Four of these sit in each water cooling plate, 20,000 a year, and each must pass 475 W from the plate's cover into water with 25% glycol flowing at 3 l/min, with the cover no more than 10 K above the coolant and a loss of at most 0.015 bar. The insert lies in a straight aluminium lane 34.5 mm wide and 9.5 mm deep, in a seat 151 mm long with relieved corners, between the lane's floor and the flat cover. Floor and cover are joined in a vacuum furnace at about 590 °C, and at proof test 10.5 bar tries to push them apart.

Bare, the cover would offer the coolant only 34.5 × 150 = 5,175 mm². Strip folded into 35 upright fins at 1 mm pitch wets 34 × 2 × 9.35 × 150 = 95,000 mm², and a fin machine makes it at a constant pitch.

The strip is 0.25 mm 3003 brazing sheet. Its cladding melts in the furnace and joins the crests to floor and cover, so the fins also hold the two together, at 1.05 × 1 / 0.25 = 4.2 MPa. The 0.75 mm gaps are wide enough not to fill with braze, and the coolant moves through them at about 0.21 m/s. Loss and cover temperature are still to be tested.

The insert is folded 9.6 mm high, 0.1 mm over the lane's depth, so the cover still presses it as the cladding melts. At 34.25 × 150 mm it drops into its seat with 0.5 mm free at each end.

CAD program (CadQuery, mm):

```python
"""Fin insert. Square-folded strip; its crests are brazed to cover and body, and tie them together."""

import cadquery as cq

LANE_DEPTH = 9.5
FINS, FIN_PITCH, FIN_THICK, FIN_LENGTH = 35, 1, 0.25, 150
FIN_CRUSH = 0.1  # the fins are folded proud, so that the cover still presses them once their cladding melts
FIN_HEIGHT = LANE_DEPTH + FIN_CRUSH

crest_zs = (FIN_HEIGHT - FIN_THICK / 2, FIN_THICK / 2)

insert = (
    cq.Workplane("XZ")
    .pushPoints([(i * FIN_PITCH, FIN_HEIGHT / 2) for i in range(FINS)])
    .rect(FIN_THICK, FIN_HEIGHT)
    .extrude(-FIN_LENGTH)
    .pushPoints([((i + 0.5) * FIN_PITCH, crest_zs[i % 2]) for i in range(FINS - 1)])
    .rect(FIN_PITCH, FIN_THICK)
    .extrude(-FIN_LENGTH)
)

result = insert
```
